- Carries one compressed-air line, up to 7 bar, across the joint of a robot tool changer. Eight lines per changer make 4,800 a year.
- Held in an aluminium face by a socket 7 mm across and 3.2 mm deep. The last 1.2 mm of that depth is widened to 8 mm. Air comes through a 3.8 mm hole in the floor.
- Opposite is a 90° conical seat with a 7.5 mm mouth, narrowing to a 3 mm hole. When the halves are closed, its face is 0.2 mm from the socket's face.
- If the lock loses its air, the gap grows by about 0.5 mm, and the line should stay tight.
- The halves part 200 times a day, and the piece must stay in its socket each time.
- Oil mist; to be replaced by hand from the face.

Oil mist points to nitrile. The shape has a bead, a shank and a lip, and at 4,800 a year a simple two-part mould pays. It parts at the head's shoulder, so no flash lies on the sealing cone.

The head stands 1.8 mm out and narrows from 7.6 to 5.8 mm. Its edge meets the conical seat early, and closing pushes it back 0.75 mm, which is 15% of the 5 mm length. If the joint opens by 0.5 mm, 0.25 mm of squeeze remains.

The shank is 7.3 mm in the 7 mm socket, so it seals round its side. A 7.9 mm bead snaps into the widened floor and holds the bushing when the halves part. A 0.7 mm chamfer on the bead lets a fitter push it in wet, with a thumb. The 3.8 mm bore matches the hole behind it.

The part in CadQuery (millimetres):

```python
"""Air bushing. Its bead snaps into the socket's groove; its lip is squeezed into the tool plate's seat as the halves close."""

import cadquery as cq

SOCKET_DEPTH = 3.2
SOCKET_GROOVE_W = 1.2
BUSHING_HEAD_D, BUSHING_LIP_D, BUSHING_H = 7.6, 5.8, 1.8  # the seat pushes the lip back 0.75, 15% of the bushing's length
BUSHING_D, BUSHING_BORE, BEAD_D, BUSHING_LEAD = 7.3, 3.8, 7.9, 0.7

head, shank, bead, bore = BUSHING_HEAD_D / 2, BUSHING_D / 2, BEAD_D / 2, BUSHING_BORE / 2
shoulder = SOCKET_DEPTH - SOCKET_GROOVE_W

# Half a section through Z, from (radius, z) corners.
bushing = (
    cq.Workplane("XZ")
    .polyline([
        (bore, -BUSHING_H), (BUSHING_LIP_D / 2, -BUSHING_H), (head, 0), (shank, 0), (shank, shoulder), (bead, shoulder),
        (bead, SOCKET_DEPTH - BUSHING_LEAD), (bead - BUSHING_LEAD, SOCKET_DEPTH), (bore, SOCKET_DEPTH)])
    .close()
    .revolve(360, (0, 0), (0, 1))
)

result = bushing
```
